- Job: the long side member of a load bed on a tracked carrier, joining the bed to one track unit.
- Datum: the rail's front end and top face. The bed is 1,220 mm long.
- Inner side: five cross tubes, 40 mm deep and flush with the top, centred at 20, 180, 608, 1,023 and 1,200 mm.
- Outer side: three uprights, 86 mm wide, centred at 180, 608 and 1,023 mm, carry the rail.
- Top: the floor sheet laps the inner edge by 4 mm; lashing rings sit at 100, 440, 780 and 1,120 mm.
- Underside: a cable cover is held by M5 screws at 214 and 336 mm, on the centre line.
- Worst load: the whole 300 kg payload on one corner of the bed.
- Also attached: a gate's hinge plate at each end; two cable ducts outside, at 275 and 1,172 mm; and a drive's housing under the outer edge, from 1,111 mm to the rear end.
- Mud and rain; all neighbours are weldable steel.
- 400 a year.

The rail is a straight member with neighbours on all four sides, so a closed tube suits it: flat faces to weld to, and stiffness in twist when one corner is loaded. I saw it from 50 x 40 mm S235 tube, 1,220 mm long. The 40 mm depth matches the cross tubes, so top and underside run flush.

The rear end overhangs the last upright's edge by 1,220 - 1,023 - 43 = 154 mm. Even without help from the drive's housing, the full payload there gives 2,940 x 154 / 5,075 = about 90 MPa with a 2.5 mm wall, well inside S235.

That wall is too thin for a good M5 thread, and nobody can reach a nut inside. So the underside has two 7 mm holes for blind rivet nuts, at 214 and 336 mm. They are drilled in a jig. Everything else is welded on, and the rail needs no other machining. It is powder coated with the frame.

With open ends the tube would take in mud and rain, and the coating hardly reaches the inside, so it would rust there. So each end is closed by a 44 x 34 mm steel plate with rounded corners, 2.5 mm thick, set in flush and welded all round. The weld is ground flat before the hinge plate goes on. The two 7 mm holes vent and drain the tube while it is coated; the rivet nuts and their screws close them afterwards.

CAD program (build123d, mm):

```python
"""Bed rail. z runs from its front end to the rear, and +y is up; y = 0 is its mid-height, 20 mm below the top face.
BED_X and DUCT_X are measured from the vehicle's nose, 60 mm ahead of the rail."""

from build123d import *

SPROCKET_X = 1232
DUCT_X = (335, SPROCKET_X)
TROUGH_SCREW_X = 61
RIVET_NUT_D = 7
BED_X = (60, 1280)
TUBE = 40
RAIL_W, RAIL_WALL, TUBE_WALL, TUBE_R = 50, 2.5, 2, 4
END_PLATE_T = 2.5  # the plates are cut to 44 x 34, with rounded corners
SIDES = (-1, 1)
CUT = Mode.SUBTRACT


def side_view(y):
    """The plane at y, sketched in (x, z). It extrudes toward -y."""
    return Plane.XZ.offset(-y)


def circles(d, spots):
    with BuildSketch() as shape:
        with Locations(*spots):
            Circle(d / 2)
    return shape.sketch


def box_section(w=TUBE, wall=TUBE_WALL):
    with BuildSketch() as section:
        RectangleRounded(w, TUBE, TUBE_R)
        RectangleRounded(w - 2 * wall, TUBE - 2 * wall, TUBE_R - wall, mode=CUT)
    return section.sketch


TROUGH_SCREWS_X = [DUCT_X[0] + k * TROUGH_SCREW_X for k in SIDES]

with BuildPart() as part:
    extrude(box_section(RAIL_W, RAIL_WALL), BED_X[1] - BED_X[0])
    # The end plates are drawn into the tube's wall, to stand for the weld round them
    with Locations(*[(0, 0, z) for z in (END_PLATE_T / 2, BED_X[1] - BED_X[0] - END_PLATE_T / 2)]):
        Box(RAIL_W - RAIL_WALL, TUBE - RAIL_WALL, END_PLATE_T)
    extrude(side_view(-TUBE / 2) * circles(RIVET_NUT_D, [(0, x - BED_X[0]) for x in TROUGH_SCREWS_X]), -RAIL_WALL, mode=CUT)

result = part.part
```
